Dealers must reach the screws of a robot's shoulder hinge, but pupils shouldn't see them. We want a cover that goes on by hand and comes off with a thin blade, many times. Each robot has four; that makes 12,000 a year.

Heights count from the floor of the round recess that it closes.

- Recess: 22 mm across; the trim ring round it ends at 2.5 mm.
- Screw heads, 4 mm across on a 12 mm circle, stand 1.6 mm high.
- The floor has two opposite windows, 3.6 mm wide, from 9.5 to 11 mm off the centre. Beyond the outer edge of each is a ledge, whose underside is at −1.2 mm. Behind it the room is free out to 11.8 mm from the centre.
- A moving link passes at −3.3 mm.

Repeated snapping decides the material. Acetal is springy and slides well, and moulding makes the hooks in one shot with the lid.

The cap is 21.8 mm across, 0.1 mm clear all round. Its rim stands on the recess floor and the lid is 1.15 mm thick, its underside 0.15 mm above the screw heads. The top ends 0.4 mm above the trim ring, with a chamfered edge.

Two hooks, 3 mm wide and 0.8 mm thick, go through the windows. Slits of 1.5 mm on both sides free them from the rim, so they can bend over their full length up to the lid. Each barb reaches 0.35 mm past the window's edge. Bending it in strains the root by about 1.5 × 0.8 × 0.35 / 3.3² = 4%. The barbs are ramped on both faces, so a pull releases them too.

A notch 2.5 mm wide in the edge takes the blade. The hooks end 1 mm short of the moving link.

CAD program (build123d, mm):

```python
"""Shoulder cap. A plug that hides the screws of a hinge. Two ramped hooks hold it, and a blade in its notch levers it out. The recess floor lies at Z = 22.3, and Z points out of the recess."""

import math
from build123d import *

PLAY = 0.05
FAR = 70  # well beyond the cap
HORN_FACE = 20
CHEEK = HORN_FACE
CHEEK_FLOOR = 2.3
SEAT_TOP = 25
CAP_PLAY, HOOK_W, HOOK_T, HOOK_SLIT, BARB, LEDGE = 0.2, 3, 0.8, 1.5, 0.35, 21.1
RING_BORE = 22


def peg(at, d, z0, z1, draft=0.0):
    """A round along Z, d across at z0, that narrows toward z1 by the draft; a negative draft widens it."""
    end = d / 2 - abs(z1 - z0) * math.tan(math.radians(draft))
    plane = Plane((*tuple(at)[:2], z0), (1, 0, 0), (0, 0, 1 if z1 > z0 else -1))
    return Solid.make_cone(d / 2, end, abs(z1 - z0), plane) if draft else Solid.make_cylinder(d / 2, abs(z1 - z0), plane)


def outline(corners, z=0.0, inset=0.0):
    """A closed line at height z through corners (x, y) or (x, y, radius), set in by inset."""
    points = [Vector(c[0], c[1], z) for c in corners]
    way = math.copysign(1, sum(a.cross(b).Z for a, b in zip(points, points[1:] + points[:1])))
    bends = []
    for k, corner in enumerate(corners):
        into, out = (points[k] - points[k - 1]).normalized(), (points[(k + 1) % len(points)] - points[k]).normalized()
        turn = math.atan2(into.cross(out).Z, into.dot(out))
        tip = points[k] + Vector(0, 0, way).cross(into + out) * inset / (1 + into.dot(out))
        if len(corner) > 2 and corner[2]:
            radius = max(corner[2] - inset * way * math.copysign(1, turn), 0.3)
            reach = radius * math.tan(abs(turn) / 2)
            bends.append((tip - into * reach, tip + (out - into).normalized() * radius * (1 / math.cos(turn / 2) - 1), tip + out * reach))
        else:
            bends.append((tip,))
    edges = []
    for bend, after in zip(bends, bends[1:] + bends[:1]):
        edges += [Edge.make_three_point_arc(*bend)] if len(bend) > 1 else []
        edges.append(Edge.make_line(bend[-1], after[0]))
    return Wire(edges)


def prism(corners, z0, z1, inset=0.0, draft=0.0):
    """The outline drawn from z0 to z1, narrowing that way by the draft."""
    if not draft:
        return Solid.extrude(Face(outline(corners, z0, inset)), (0, 0, z1 - z0))
    lean = abs(z1 - z0) * math.tan(math.radians(draft))
    return Solid.make_loft([outline(corners, z0, inset), outline(corners, z1, inset + lean)], ruled=True)


def oblong(x0, x1, y0, y1, radius=0):
    return [(x0, y0, radius), (x1, y0, radius), (x1, y1, radius), (x0, y1, radius)]


def turned(profile):
    """A solid of revolution about Z through the points (radius, z)."""
    return Solid.revolve(Face(Wire.make_polygon([(r, 0, z) for r, z in profile])), 360, Axis.Z)


def common(a, b):
    return Compound(a.intersect(b).solids())


def across(half, z0, z1):
    return prism(oblong(-half, half, -FAR, FAR), z0, z1)


d = RING_BORE

r, lid, foot = (d - CAP_PLAY) / 2, SEAT_TOP - 0.95, CHEEK + PLAY
barb = [(r - PLAY, foot), (d / 2 + BARB, LEDGE - 0.45), (d / 2 + BARB, LEDGE - 0.25), (r, LEDGE + 0.07)]
with BuildPart() as cap:
    add(peg((0, 0), 2 * r, CHEEK + CHEEK_FLOOR, SEAT_TOP + 0.2))
    chamfer(cap.edges().filter_by(GeomType.CIRCLE).sort_by(Axis.Z)[-1], 0.4)
    add([peg((0, 0), d - 2.4, CHEEK, lid), across(HOOK_W / 2 + HOOK_SLIT, CHEEK, lid)], mode=Mode.SUBTRACT)
    add(common(turned([(r - HOOK_T, lid), (r - HOOK_T, foot), *barb, (r, lid)]), across(HOOK_W / 2, CHEEK, lid)))
    add(prism(oblong(r - 1.5, FAR, -1.25, 1.25), CHEEK, FAR), mode=Mode.SUBTRACT)  # notch

result = cap.part
```
